We need the arm that rides on a stand's 8 mm pillar and holds an electrode or a tube clip. x runs outward from the pillar's axis, heights from the arm's underside, in mm.

- Socket at x = 54 for a 12 electrode or the clip's plug, 12.6 across at height 22 and 8 long. The clip's block rests at height 22 from x = 47.5; its spine hangs at x = 64.3.
- A bracket enters from below: x = -7.9 to 11.5, 15.8 wide, 21.5 high. Its floor guides the pillar.
- A lever, 20 wide, fills x = 12.9 to 34.9. It swings up 4° about x = 8.5, height 18.5. Its 3.6 post at x = 27 reaches height 9 at rest.
- Round that post stands a spring, 4.6 inside and 19.5 long, from height 2. It pushes up with about 10.5 N, or 13 N with the lever pressed.

Load: 3 N down at the socket. Indoors, 1,500 a year.

Everything enters from below, so the arm is an ABS shell, open underneath, with 2 mm walls. It moulds without slides: the lever's openings are notches in the lower edge, 25 mm long and 11.5 mm high, with 3° flanks where the mould's halves shut.

The pillar runs in an 8.15 mm hole, lengthened to 5 mm by a boss under the roof. With the bracket's floor this guides the arm over its full 23.5 mm height. The load then presses on the pillar with 3 N x 54 / 23.5 = 7 N at each end.

The socket narrows from both ends to 12.3 mm at mid-height. A 12 mm electrode still passes, and both halves have draft. The top steps down to 22 mm there to seat the clip.

A 4 mm post hangs from the roof at x = 27. It centres the spring, and it ends at height 10.5 mm, where it stops the lever after 4°.

The model, in CadQuery:

```python
"""Slider."""

from math import radians, tan
import cadquery as cq

DRAFT, SHUT_OFF = 0.75, 3  # degrees: on walls, and where the mould's halves shut on each other
ROD_D = 8
SLIDER_X, SLIDER_W, SLIDER_H, SLIDER_WALL, SLIDER_STEP = (-10, 64), 20, 23.5, 2, (42, 22)
TRIGGER_X, TRIGGER_H, HOLDER_X, HOLDER_D, HOLDER_WAIST = (11.5, 36.5), 11.5, 54, 12.5, 12
PIVOT = (8.5, 18.5)
PRESS = 4
SPRING_X = 27
LEVER_PEG = 9


def peg(d, start, end, draft, x=0):
    """A pin along z, d across at its start, that narrows toward its end by the draft."""
    length = abs(end - start)
    pin = cq.Solid.makeCone(
        d / 2, d / 2 - length * tan(radians(draft)), length, cq.Vector(x, 0, start), cq.Vector(0, 0, end - start)
    )
    return cq.Workplane(obj=pin)


def slab(size, radius, start, end, draft=DRAFT, centre=(0, 0)):
    """A rounded block along z that narrows from its start toward its end."""
    less = abs(end - start) * tan(radians(draft))
    first = cq.Sketch().rect(*size).vertices().fillet(radius)
    last = cq.Sketch().rect(size[0] - 2 * less, size[1] - 2 * less).vertices().fillet(radius - less)
    return (
        cq.Workplane("XY", origin=(*centre, start))
        .placeSketch(first, last.moved(cq.Location(cq.Vector(0, 0, end - start))))
        .loft(ruled=True)
    )


SLIDER_ROOF = SLIDER_H - SLIDER_WALL


def slider_body(wall=0.0):
    size, centre = (SLIDER_X[1] - SLIDER_X[0] - 2 * wall, SLIDER_W - 2 * wall), (sum(SLIDER_X) / 2, 0)
    step = cq.Workplane("XY", origin=(SLIDER_STEP[0] - wall, -SLIDER_W, SLIDER_STEP[1] - wall)).box(
        40, 2 * SLIDER_W, 5, centered=False
    )
    rim = slab(size, 5.5 - wall, 0, SLIDER_H - wall, centre=centre).faces(">Z").edges()
    return (rim.fillet(wall / 2) if wall else rim.chamfer(1)).cut(step)


def trigger_notch():
    return slab((TRIGGER_X[1] - TRIGGER_X[0], 4 * SLIDER_W), 1, 0, TRIGGER_H, SHUT_OFF, (sum(TRIGGER_X) / 2, 0))


stop = LEVER_PEG + (SPRING_X + 1.7 - PIVOT[0]) * tan(radians(PRESS)) + 0.05
slider = (
    slider_body()
    .cut(slider_body(SLIDER_WALL))
    .cut(trigger_notch())
    .union(peg(11.2, SLIDER_ROOF, SLIDER_ROOF - 3, DRAFT))
    .cut(peg(ROD_D + 0.15, SLIDER_H, 0, -0.55))
    .union(peg(16.6, 0, SLIDER_STEP[1] - 1, -0.55, HOLDER_X))
    .union(slab((9, 17), 4, 0, SLIDER_STEP[1] - 1, 0, (HOLDER_X + 4, 0)))
    # holds a 12 mm electrode or the wand clip
    .cut(peg(HOLDER_D, SLIDER_STEP[1], HOLDER_WAIST, 0.55, HOLDER_X))
    .cut(peg(HOLDER_D - 0.12, HOLDER_WAIST, 0, -0.55, HOLDER_X))
    .cut(peg(HOLDER_D + 1, SLIDER_STEP[1], SLIDER_STEP[1] - 1, 45, HOLDER_X))
    .union(peg(4, SLIDER_ROOF, stop, DRAFT, SPRING_X))  # guides the spring and stops the lever
)

result = slider
```
